The foot of a palletizing robot is wrapped in a round sheet-steel cover made of two half shells. This part joins the shells across one upright seam, near the top.

- Shells: 2 mm thick, outside radius 435 mm, inside radius 433 mm, with a gap of about 1.5 mm at the seam.
- Each shell has one 6.6 mm hole, 10° from the seam and 515 mm above the floor datum. M6 x 8 screws enter from outside.
- Once the cover is closed, nobody can reach its inside.
- A rubber trim on the cover's top edge hangs down inside to 537 mm.
- Inside the cover there is free room to radius 400 mm.
- Load: knocks and leaning hands only.
- Dusty hall, hosed down.
- 800 a year.

The screws come from outside and nobody can hold a nut, so the strap itself must carry the threads. It is S235, 6 mm thick: an M6 x 8 screw passes the 2 mm shell and fills the strap's 6 mm, one full diameter of thread, without standing out inside.

The strap is laser-cut flat and rolled to an outside radius of 433 mm, so it lies against both shells and holds them to one curve. It spans 30°. The two threads stand 10° either side of the seam, which leaves 5°, about 37 mm, beyond each. At 40 mm wide and centred on the screws, it ends at 535 mm, 2 mm under the trim. Powder coat protects it from the wet.

CAD program (build123d, mm):

```python
"""Drum strap."""

import functools
import math
from collections import namedtuple
from build123d import *

AHEAD = Rot(0, 90, 0)
THREAD_PITCH = {3: 0.5, 4: 0.7, 5: 0.8, 6: 1, 8: 1.25, 10: 1.5, 12: 1.75, 14: 1.5, 16: 2, 18: 1.5, 20: 2.5, 22: 1.5, 24: 3, 25: 1.5}  # M14, M18, M22 and M25 are the fine threads of ports and plugs
TAP_DRILL = {3: 2.5, 4: 3.3, 5: 4.2, 6: 5, 8: 6.8, 10: 8.5, 12: 10.2, 14: 12.5, 16: 14, 18: 16.5, 20: 17.5, 22: 20.5, 24: 21, 25: 23.5}
LEAD_IN = 1
Drilling = namedtuple("Drilling", "at d depth tap tap_depth", defaults=(0, 0))  # runs down the z of its place
PAD_CORNER = 11


def z(height):
    return Pos(0, 0, height)


def turn(angle):
    return Rot(0, 0, angle)


def tapped(places, d, depth, under=0):
    return [Drilling(p * z(-under), TAP_DRILL[d], depth + 3 * THREAD_PITCH[d], d, depth) for p in places]


DRUM_R = 435
DRUM_SHEET = 2
DRUM_SCREW_ANGLES = (-80, 0, 80)
STRAP_SHEET, STRAP_WIDTH, STRAP_SWEEP, STRAP_Z = 6, 40, 30, 515  # two straps close the drum's seams
STRAP_HOLES = [turn(side * (90 - DRUM_SCREW_ANGLES[-1])) * Pos(DRUM_R, 0, STRAP_Z) * AHEAD for side in (-1, 1)]
STRAP_THREADS = tapped(STRAP_HOLES, 6, STRAP_SHEET + 2, DRUM_SHEET)


def outline(corners):
    """A sketch through (x, y) corners; a third number rounds that corner."""
    turning = sum(a[0] * b[1] - b[0] * a[1] for a, b in zip(corners, [*corners[1:], corners[0]]))
    with BuildSketch() as sketch:
        Polygon(*[corner[:2] for corner in corners[::1 if turning > 0 else -1]], align=None)
        for x, y, *radius in corners:
            if radius:
                fillet(sketch.vertices().sort_by_distance((x, y, 0))[0], radius[0])
    return sketch.sketch


def spun(corners):
    """A solid of revolution about z through (radius, z) corners."""
    with BuildPart() as solid:
        revolve(Plane.XZ * outline(corners), Axis.Z)
    return solid.part


def prism(sketch, start, end, taper=0):
    with BuildPart() as solid:
        extrude(z(start) * sketch, end - start, taper=taper)
    return solid.part


def slab(length, width, height, corner=PAD_CORNER):
    return prism(outline([(x * length / 2, y * width / 2, corner) for x, y in ((-1, -1), (1, -1), (1, 1), (-1, 1))]), 0, height)


def machine(seats=(), pads=(), holes=(), flats=()):
    """Cuts seats, pads, holes and flats out of the part that is being built."""
    cuts = [flat.at * Pos(10, 0) * slab(20, flat.span + 20, 150, 9.9) for flat in flats]
    for seat in seats:
        r, inner, slope = seat.d / 2, seat.island / 2, math.tan(math.radians(seat.lead))
        mouth = [(r, seat.height - LEAD_IN / slope), (r + LEAD_IN + 0.5 * slope, seat.height + 0.5), (inner, seat.height + 0.5)] if seat.fit else [(r, seat.height), (inner, seat.height)]
        cuts.append(seat.at * spun([(inner, 0), (r, 0), *mouth]))
    cuts += [pad.at * slab(*pad[1:]) for pad in pads]
    for cut in cuts:
        add(cut, mode=Mode.SUBTRACT, clean=False)
    if holes:
        add([hole.at * drilled(*hole[1:]) for hole in holes], mode=Mode.SUBTRACT)


@functools.cache
def drilled(d, depth, tap, tap_depth):
    mouth = [(tap / 2, 1), (tap / 2, -tap_depth), (d / 2, -tap_depth)] if tap else [(d / 2, 1)]
    return spun([(0, 1), *mouth, (d / 2, -depth), (0, -depth)])


with BuildPart() as strap:
    with BuildSketch(Plane.XZ.rotated((0, 0, -STRAP_SWEEP / 2))):
        with Locations((DRUM_R - DRUM_SHEET - STRAP_SHEET / 2, STRAP_Z)):
            Rectangle(STRAP_SHEET, STRAP_WIDTH)
    revolve(axis=Axis.Z, revolution_arc=STRAP_SWEEP)
    machine(holes=STRAP_THREADS)

result = strap.part
```
